Please design the piece that joins a NEMA 23 stepper to a gearbox, closes the box round the turning input shaft, and holds that shaft's bearing in. Quantity: 30,000 a year.

Take z = 0 at the seat on the gearbox, with z toward the motor. The gearbox offers a 37 H7 bore and four M4 threads on a 45 mm circle, in line with the motor's sides. In the bore, a shim 30 inside and 36.8 outside ends at z = -5.5 and pushes toward the motor with up to 820 N.

The shaft is 20 mm, runs at 1,400 rpm in oil, and has a sealing surface from the shim to z = 7. Use a 20 x 30 x 7 seal and a 34 x 1.5 O-ring.

The motor's face lies at z = 14.5: 57 square, 38.1 pilot, four M5 screws on a 47.14 square. It passes 1.2 N m. Stay within 29 mm of the axis on each side.

The motor covers the whole front, so the M4 heads have to sink below its face. They sit in cast wells on 4 mm of metal, and each screw carries 820 / 4 = 205 N of thrust.

Die-cast A380 suits the volume and forms the wells and a weight-saving ring pocket in one shot. The plate is 57 square, like the motor, so it stays 0.5 inside the side limit. It is 9.5 thick at the corners, which gives the M5 screws nearly two diameters of thread.

A spigot of 36.97 centres the flange in the 37 bore and reaches z = -5.5 to back the shim. Its groove is 34.6 at the root, leaving 1.2 for the 1.5 O-ring, a 20% squeeze.

The 30 mm seal seat runs through the spigot and ends at a 26 mm lip, 3 mm clear of the shaft all round. Spigot and seal seat are turned in one chucking, so that they run true. The motor's recess is 38.15, with 0.05 of play on the pilot.

The model, in CadQuery:

```python
"""Motor flange."""

from math import radians, tan
import cadquery as cq

IN_BEARING = (20, 37, 9)
IN_SEAL = (20, 30, 7)
IN_SHIM = (30, 36.8, 0.5)  # one of 0.1 to 1, picked to leave the input shaft 0.05 of end play at most between its two bearings
LEAD_IN, LEAD_IN_ANGLE = 1.2, 30  # the mouth of the seal's bore
DRAFT = 1.5
CORE_DRAFT = 1
STOCK = 0.5
CHAMFER = 0.5
FLANGE_X = -41
IN_X = -26
PLATE, PLATE_THICK, PLATE_CORNER, NECK_D, FLANGE_THICK = 57, 9.5, 2, 56, 14.5
PILOT_D = 38.15
PILOT_DEPTH = 3
MOTOR_HOLES = 47.14
MOTOR_THREAD = 5
SCREW_CIRCLE = 45
SCREW_HOLE = 4.5
SCREW_SEAT = 4
NOSE_D = IN_BEARING[1] - 0.03  # the spigot holds the input bearing through the shim
NOSE_LENGTH = IN_X - IN_BEARING[2] - IN_SHIM[2] - FLANGE_X
LIP_D, LIP_Z, LIP = 26, 5, 2  # the seal's shoulder
ORING_ROOT_D = 34.6
ORING_GROOVE = 2


def turned(outline, radius=0):
    """A solid of revolution about z from (diameter, z) corners; the edges of its low face get the radius."""
    corners = [(d / 2, z) for d, z in outline]
    body = cq.Workplane("XZ").polyline(corners).close().revolve(360, (0, 0, 0), (0, 1, 0))
    return body.faces("<Z").edges().fillet(radius) if radius else body


def drafted(d, start, end, draft=CORE_DRAFT):
    """Outline of a round of diameter d at start, which narrows toward end."""
    return [(d, start), (d - 2 * abs(end - start) * tan(radians(draft)), end)]


def cone(d, start, end, draft=CORE_DRAFT):
    return turned([(0, start), *drafted(d, start, end, draft), (0, end)])


def mouth(d, z, way):
    """Outline of a bore's lead-in, from its face at z inward along way."""
    return [(d + 2 * LEAD_IN * tan(radians(LEAD_IN_ANGLE)), z), (d, z + way * LEAD_IN)]


def block(length, width, depth, corner=1.2, edge=0.6, draft=DRAFT):
    """A rounded block that narrows from z = 0 down, with its low edges rounded."""
    inset = depth * tan(radians(draft))
    top = cq.Sketch().rect(length, width).vertices().fillet(corner)
    bottom = cq.Sketch().rect(length - 2 * inset, width - 2 * inset).vertices().fillet(corner - inset)
    return (
        cq.Workplane("XY")
        .placeSketch(top, bottom.moved(cq.Location(cq.Vector(0, 0, -depth))))
        .loft()
        .faces("<Z").edges().fillet(edge)
    )


def flange_cores():
    """What the die forms in the motor face: the recess, a ring, wells for the screw heads, leads for the threads"""
    face, floor = FLANGE_THICK + STOCK, LIP_Z + LIP
    recess = turned([(0, face), *drafted(PILOT_D - 0.6, face, floor, 2.5), (0, floor)], 1)
    ring = turned([*drafted(PLATE - 5.5, face, SCREW_SEAT, 2.5), *drafted(PILOT_D + 5, face, SCREW_SEAT, -2.5)[::-1]], 1)
    well = turned([(0, face), *drafted(8.7, face, SCREW_SEAT, 2), (0, SCREW_SEAT)], 0.4)
    notch = block(8, 7.5, face - floor - 0.4).translate((-3, 0, face))
    lead = cone(3.6, face, face - STOCK - PLATE_THICK, 2.5)
    screws = cq.Workplane("XY").polarArray(SCREW_CIRCLE / 2, 0, 360, 4)
    threads = cq.Workplane("XY").rarray(MOTOR_HOLES, MOTOR_HOLES, 2, 2)
    return [
        recess,
        ring,
        cone(LIP_D - 0.8, floor, LIP_Z - STOCK, 2.5),
        screws.eachpoint(lambda place: well.val().moved(place)),
        screws.eachpoint(lambda place: notch.val().moved(place)),
        threads.eachpoint(lambda place: lead.val().moved(place)),
    ]


def flange_casting():
    """The flange as cast: z = 0 is its seat on the housing, the motor lies toward +z."""
    face, back = FLANGE_THICK + STOCK, FLANGE_THICK - PLATE_THICK
    casting = (
        block(PLATE, PLATE, face - back, PLATE_CORNER, 0.3, CORE_DRAFT)
        .translate((0, 0, face))
        .union(cone(NECK_D, back, -STOCK, DRAFT))
        .union(cone(NOSE_D + 1.2, -STOCK, -NOSE_LENGTH - STOCK, DRAFT))
        .cut(cone(IN_SEAL[1] - 0.6, -NOSE_LENGTH - STOCK, LIP_Z - STOCK, 2.5))
    )
    for core in flange_cores():
        casting = casting.cut(core)
    return casting


groove = -(NOSE_LENGTH + ORING_GROOVE) / 2
machined = turned([
    (NOSE_D - 2 * CHAMFER, -NOSE_LENGTH), (NOSE_D, CHAMFER - NOSE_LENGTH),
    (NOSE_D, groove), (ORING_ROOT_D, groove), (ORING_ROOT_D, groove + ORING_GROOVE), (NOSE_D, groove + ORING_GROOVE),
    (NOSE_D, 0), (NECK_D - 3 * CHAMFER, 0), (NECK_D + CHAMFER, 2 * CHAMFER), (2 * PLATE, 2 * CHAMFER), (2 * PLATE, FLANGE_THICK),
    (PILOT_D, FLANGE_THICK), (PILOT_D, FLANGE_THICK - PILOT_DEPTH), (LIP_D, FLANGE_THICK - PILOT_DEPTH), (LIP_D, LIP_Z),
    (IN_SEAL[1], LIP_Z), *mouth(IN_SEAL[1], -NOSE_LENGTH, 1)[::-1],
])
flange = (
    flange_casting()
    .intersect(machined)
    .copyWorkplane(cq.Workplane("XY", origin=(0, 0, FLANGE_THICK)))
    .polarArray(SCREW_CIRCLE / 2, 0, 360, 4)
    .hole(SCREW_HOLE)
    .rarray(MOTOR_HOLES, MOTOR_HOLES, 2, 2)
    .hole(MOTOR_THREAD)
)

result = flange
```
